- Turns the hoisting rope at the top of a telescopic mast section, leading it from one section to the next.
- Rope: 6 mm steel. Its two falls are 76 mm apart across the mast and 52 mm apart front to back.
- Rope pull 3.8 kN standing and 4.5 kN hoisting, on both falls.
- Bearing: 25 x 52 x 18 mm, double row, on a fixed axle. A 2 mm washer, 35 mm outside, stands at each side of its inner ring.
- Housing: 24 mm wide inside, its nearest end wall 54 mm from the axle. A slack rope must not slip between rim and wall.
- The rope may run in up to 3 degrees off line.
- Outdoors, slow, hand-cranked. 450 a year.

The falls set the diameter: 76 and 52 mm apart at right angles is 92 mm, so the rope's centre runs on a 92 mm circle.

I turn the sheave from C45 bar, with groove and bearing seat in one chucking so that they run true to each other. At 450 a year a casting pattern isn't worth it. The groove has a 3.2 mm radius for the 6 mm rope. Its flanks open at 45 degrees and its lips are rounded, for a rope that comes in off line.

The rim is 104 mm across, which leaves 2 mm to the end wall, a third of the rope's thickness. It is 16 mm wide. The bearing presses into a 51.98 mm seat against a 1.5 mm shoulder. That shoulder is open to 47 mm, clear of the 35 mm washer, and stands 1.5 mm off the housing's side.

The model, in OpenSCAD:

```openscad
// Top sheave.

$fn = 180;

ROPE_D = 6;
SHEAVE_W = 16;
SHEAVE_RIM = 6;
// DIN 15061
GROOVE_R = 3.2;
GROOVE_ANGLE = 45;
GROOVE_LIP = 1;
BEARING = [25, 52, 18];
BEARING_SHOULDER = 1.5;
SHEAVE_HUB = 62;
TOP_SHEAVE_D = 92;

// Points on an arc from angle a to angle b.
function arc(centre, r, a, b, steps = 24) =
    [for (i = [0 : steps])
        let (t = a + (b - a) * i / steps)
        centre + r * [cos(t), sin(t)]];

// The bearing's seat, N7, ends at a shoulder; the groove's flanks are flared and its lips rounded.
module sheave(pitch_d) {
    rim = pitch_d / 2 + SHEAVE_RIM;
    half = SHEAVE_W / 2;
    seat = BEARING[1] / 2 - 0.01;
    face = BEARING[2] / 2;
    back = -face - BEARING_SHOULDER;
    hub = SHEAVE_HUB / 2;
    flare = GROOVE_ANGLE / 2;
    root = (pitch_d - ROPE_D) / 2 + GROOVE_R;  // centre of the groove's round bottom
    apex = root - GROOVE_R / sin(flare);
    lip = (rim - apex) * tan(flare);
    turn = 90 - flare;
    lip_z = lip + GROOVE_LIP * tan(turn / 2);

    groove = concat(
        arc([rim - GROOVE_LIP, -lip_z], GROOVE_LIP, 0, turn),
        arc([root, 0], GROOVE_R, 180 + turn, 180 - turn),
        arc([rim - GROOVE_LIP, lip_z], GROOVE_LIP, -turn, 0)
    );

    rotate_extrude()
        polygon(concat(
            [[seat - 2.5, back], [hub, back], [hub, -half], [rim, -half]],
            groove,
            [[rim, half], [hub, half], [hub, face], [seat + 0.5, face],
             [seat, face - 0.5], [seat, -face], [seat - 2.5, -face]]
        ));
}

sheave(TOP_SHEAVE_D);
```
